A small aircraft's wings slide onto a metal joiner tube for each flight. Inside each wing, something must guide that tube and pass its force to the ribs.

From the wing's root face, outward:

- Joiner: aluminium, 20 mm diameter, reaching 156.5 mm into the wing.
- Ribs: plywood, one from 0 to 6 mm and one from 150 to 153 mm. Their holes can be cut to suit.
- A 3 mm plywood plug must fit behind the joiner's end, to stop it.
- Bending: up to 63 N m in a hard pull-up.
- The wing is about 29 mm deep inside at this place, and a spar stands 15 mm behind the joiner's axis.
- The joiner goes in and out by hand hundreds of times, with some sand.
- 200 a year.

A plain tube does all of this, so I saw it from phenolic laminate tube. It bonds well to plywood, and an aluminium joiner slides in it without seizing, as aluminium on aluminium might.

The bore is 20.1 mm, which gives 0.1 mm of play: easy by hand, with little rattle. At 22 mm outside, the wall is 0.95 mm, and the tube stays 4 mm clear of the spar.

The length of 160 mm runs from the root face past the second rib. The rib middles are 148.5 mm apart, so 63 N m becomes 63 / 0.1485 = 424 N at each. On the thinner rib that is 424 / (3 × 22) = 6.4 MPa. The last 3 mm hold the plug, and the joiner ends 0.5 mm short of it.

The model, in CadQuery:

```python
"""Wing sleeve."""

import cadquery as cq

sleeve_d = 22
sleeve_bore = 20.1
sleeve_length = 160

result = (
    cq.Workplane("XY")
    .circle(sleeve_d / 2)
    .circle(sleeve_bore / 2)
    .extrude(sleeve_length)
)
```
